Two of these carry an oven door of about 3.5 kg, one on its top flange and one under its bottom flange. Each also ends the door's swing at 110°.

Datum: the pin's axis, on the flange's outer surface; y runs back, z away from the door. The pin is 4.94 mm. The steel flange runs to y 35, from y 10 at the top of the door and from y 14 at the bottom, and the lug is welded to it before painting.

The fixed hinge bracket is 4 mm thick. It lies at z 4.5 to 8.5 at the top of the door and z 3 to 7 at the bottom. Its nose has a radius of 7.5 mm round the pin. With the door at 110°, a shoulder beside the nose lies 4 mm to the side of the line that runs forward from the pin, on the side away from the door. It can be met 9 to 11 mm from the axis.

A user may push the open door with 12 N m, and one lug may take it all. 4,000 a year.

The stop decides this piece. 12 N m at a radius of 10 mm puts 1,200 N on one lug. A tab bent up from a 2 mm lug would take it on its side edge, and so bend across its full 8 mm width. At the upper bracket the force would act 4.5 mm above the plate: 1,200 x 4.5 / (2 x 8² / 6) = 253 MPa. Structural steel S355 carries that and welds well, but the bend under the tab would not hold. There the force, 5.5 mm above the middle of the plate, would twist a strip 8 mm wide and 2 mm thick: 1,200 x 5.5 / (0.282 x 8 x 2²) = 731 MPa of shear, and S355 yields in shear at about 205 MPa. A 16 mm wide plate behind it would be too thin as well at 2 mm, with 1,200 x 5.5 / (0.307 x 16 x 2²) = 336 MPa.

So the lug is a flat S355 plate 4 mm thick that reaches forward to y -15, its front corners rounded to 5 mm so that they swing past the gas panel's bezel with 1.3 mm to spare. In place of a bent tab it has an upright bar of the same steel, 8 mm wide and 4 mm thick, set through the plate at y -9 to -13, reaching up to z 11 and welded underneath. The plate sees 1,200 x 6.5 / (0.282 x 16 x 4²) = 108 MPa of shear, and the bar bends at 1,200 x 4.5 / (4 x 8² / 6) = 127 MPa. The weld fills a 2 mm bevel round the bar's foot and ends flush. With a throat of 1.4 mm it holds even if the bar is loose in its slot: 1,200 x 7.5 / (1.4 x (4 x 8 + 8² / 3)) = 121 MPa.

The lower bracket, at z 3, would lie 1 mm deep in this plate. The hinge brackets' designer is therefore asked to move both 2 mm further from the door, to z 6.5 to 10.5 at the top and z 5 to 9 at the bottom, and the pins' designer to make them 2 mm longer. The sums above count on this. The brackets' screws stay where they are, so the holes in each foot move 2 mm away from the bracket's arm: 2 mm higher, the topmost screw would run into the edge of the deck behind it.

The bar's inner face stands 9 mm from the pin, 1.5 mm clear of the bracket's nose. It stands 7 mm above the plate and so covers the moved bracket's edge at both ends of the door. Its sides lie 4 mm either way from the centre line. That makes the lug symmetrical, and one piece serves top and bottom, turned over.

The plate is 16 mm wide and reaches back to y 33, which gives about 20 mm of overlap for the weld. The pin hole is 5.2 mm. Plate and bar are laser cut from the same 4 mm sheet and welded, with no bend.

The part in FreeCAD (millimetres):

```python
"""Door lug."""

import FreeCAD as App
import Part
from FreeCAD import Vector

LUG_T = 4
PIN_D = 5
DOOR_STOP = (9, 4)  # the stop is a bar on each lug: its distance from the pin and half its width

away, half = DOOR_STOP

part = Part.makeBox(16, 48, LUG_T, Vector(-8, -15, 0))
uprights = [e for e in part.Edges if abs(e.Length - LUG_T) < 1e-6]
part = part.makeFillet(5, [e for e in uprights if e.CenterOfMass.y < 0])  # the front corners swing past the gas bezel
part = part.makeFillet(2, [e for e in part.Edges if abs(e.Length - LUG_T) < 1e-6 and e.CenterOfMass.y > 32.9])

stop = Part.makeBox(2 * half, LUG_T, 11, Vector(-half, -away - LUG_T, 0))  # the stop bar, set through the plate and welded flush underneath
part = part.fuse(stop).removeSplitter()

part = part.cut(Part.makeCylinder((PIN_D + 0.2) / 2, LUG_T))

result = part
Part.show(result)
```
